Each spray nozzle has a valve that shuts when the pump stops. A spring presses a plunger on a rubber diaphragm, and that on a 6.5 mm round seat. Design the plunger.

Datum: the diaphragm's dry face, valve shut. The plunger moves in a bore that narrows from 10.4 mm near the diaphragm to 9.6 mm at its floor, 18 mm away. It should lift by 1.5 mm and then stop against that floor. The spring is 7 mm outside, of 0.6 mm wire; it needs 15.5 mm of length when shut, up to the floor, and then gives 5 N. With the pump at 3.5 bar, the diaphragm pushes with up to 60 N.

The bore is vented by a 1.5 mm hole in the middle of its floor and can get damp, and the plunger must never stick. 1,600 a year.

Damp and a close bore call for a slippery material that doesn't swell, so the plunger is acetal. It is round throughout, and at 1,600 a year turning from rod is simpler than paying for a mould.

The head is 10 mm across and 2.5 mm high. It covers the 6.5 mm seat with margin, and still has more than 0.1 mm of play all round when fully lifted. Its back leaves the spring its 15.5 mm.

The stem is 5.4 mm thick, which guides the spring from inside with 0.2 mm of play. It is 14 mm long: with the head that makes 16.5 mm, so the plunger stops after 1.5 mm. A 0.6 mm chamfer leaves a tip of 4.2 mm. It stops on the floor round the 1.5 mm vent, on 12.1 mm², where 60 N presses with about 5 MPa, little for acetal.

The model, in OpenSCAD:

```openscad
// Valve plunger.

$fn = 96;

// diameter and length
plunger_head = [10, 2.5];
plunger_stem = [5.4, 14];

// Revolves (radius, z) points about z.
module lathe(points) {
    rotate_extrude()
        polygon(points);
}

function plunger_profile() =
    let (
        head = plunger_head[0], high = plunger_head[1],
        stem = plunger_stem[0], length = plunger_stem[1]
    )
    [
        [head / 2, 0],
        [head / 2, high],
        [stem / 2, high],
        [stem / 2, high + length - 0.6],
        [stem / 2 - 0.6, high + length]
    ];

profile = plunger_profile();

lathe([[0, 0], each profile, [0, profile[len(profile) - 1][1]]]);
```
